Two of these join the side frames of a lecture chair under its seat. Each also holds the steel rods of the two arms. Datum: midpoint of the line between the arm sockets; x across the chair, z up.

1. Legs, 30 mm wide, are welded against its outward side at x = ±250.
2. At each end a level 14 mm arm rod enters 55 mm deep from x = ±261, with 0.3 mm of play at most. A level M6 screw holds it at x = ±246, from the side facing the chair's middle.
3. Seat rails, 30 mm wide, are welded on top at x = ±209 and need a level place.
4. Seat plates are welded on top at x = ±166, tilted 6° up toward the sides. The seat's underside is 6 mm above the datum at the middle and rises at 6° beyond x = ±32; the plates' undersides lie 13 mm below it.
5. Loads: 700 N down on each seat plate; separately, 59 Nm from one arm rod.
6. Quantity: 40,000 a year.

The ends have to be sockets, so a round tube does both jobs. I take S355 tube, 18 x 2 mm. Its 14 mm bore needs only a light ream to 14.2, 58 mm deep, to fit the rod. That is done after welding, which would pull a finished bore out of line.

The seat plates carry 700 N at 84 mm from the legs: 59 Nm over 363 mm³ is 162 MPa. At the reamed ends, 59 Nm over 351 mm³ gives 168 MPa. Both are well under 355.

A straight tube would meet the dished seat at the middle. So the tube bends down at x = ±180, runs at the seat's own 6°, and levels out at x = ±32, 15.6 mm lower. The plates then lie flat on it, and the rails still sit on its level ends. All four bends use a 60 mm radius.

The 6.6 mm screw holes go through one wall only, at mid-height, where vertical bending stresses the tube least.

The model, in FreeCAD:

```python
"""Crossmember."""

import FreeCAD as App
import Part
from FreeCAD import Vector
from math import cos, radians, sin, tan

CROSS_D = 18
CROSS_WALL = 2
CROSS_HALF = 261
CRANK_IN, CRANK_OUT, CRANK_BEND, DISH = 32, 180, 60, 6  # the crossmembers dip under the dished seat
CLEAR_M6 = 6.6
CRANK = (CRANK_OUT - CRANK_IN) * tan(radians(DISH))
SPIGOT = 55
SOCKET_D, SOCKET_L = 14.2, SPIGOT + 3  # reamed, so that an arm does not rock
ARM_SCREW_X = 246

# from a corner of the path to the ends of its bend, along the level and the sloping leg
bend = CRANK_BEND * tan(radians(DISH / 2))
bend_x, bend_z = bend * cos(radians(DISH)), bend * sin(radians(DISH))

# from a corner of the path to the middle of its bend
mid_x = bend - CRANK_BEND * sin(radians(DISH / 2))
mid_z = CRANK_BEND * (1 - cos(radians(DISH / 2)))

left = [
    Vector(-CROSS_HALF, 0, 0),
    Vector(-CRANK_OUT - bend, 0, 0),
    Vector(-CRANK_OUT - mid_x, 0, -mid_z),
    Vector(-CRANK_OUT + bend_x, 0, -bend_z),
    Vector(-CRANK_IN - bend_x, 0, -CRANK + bend_z),
    Vector(-CRANK_IN + mid_x, 0, -CRANK + mid_z),
    Vector(-CRANK_IN + bend, 0, -CRANK),
]
points = left + [Vector(-p.x, 0, p.z) for p in reversed(left)]

# a straight leg, then a bend and a straight leg for each corner
edges = [Part.LineSegment(points[0], points[1]).toShape()]
for i in range(1, len(points) - 1, 3):
    edges.append(Part.Arc(points[i], points[i + 1], points[i + 2]).toShape())
    edges.append(Part.LineSegment(points[i + 2], points[i + 3]).toShape())
path = Part.Wire(edges)


def sweep_round(radius):
    circle = Part.Circle(Vector(-CROSS_HALF, 0, 0), Vector(1, 0, 0), radius)
    return path.makePipeShell([Part.Wire([circle.toShape()])], True, False)


cross = sweep_round(CROSS_D / 2).cut(sweep_round(CROSS_D / 2 - CROSS_WALL))

sockets = [
    Part.makeCylinder(SOCKET_D / 2, SOCKET_L, Vector(-CROSS_HALF, 0, 0), Vector(1, 0, 0)),
    Part.makeCylinder(SOCKET_D / 2, SOCKET_L, Vector(CROSS_HALF, 0, 0), Vector(-1, 0, 0)),
]

# arm screws, through the -Y wall only
screw_holes = [
    Part.makeCylinder(CLEAR_M6 / 2, CROSS_D, Vector(x, 0, 0), Vector(0, -1, 0))
    for x in (-ARM_SCREW_X, ARM_SCREW_X)
]

result = cross.cut(sockets).cut(screw_holes)
Part.show(result)
```
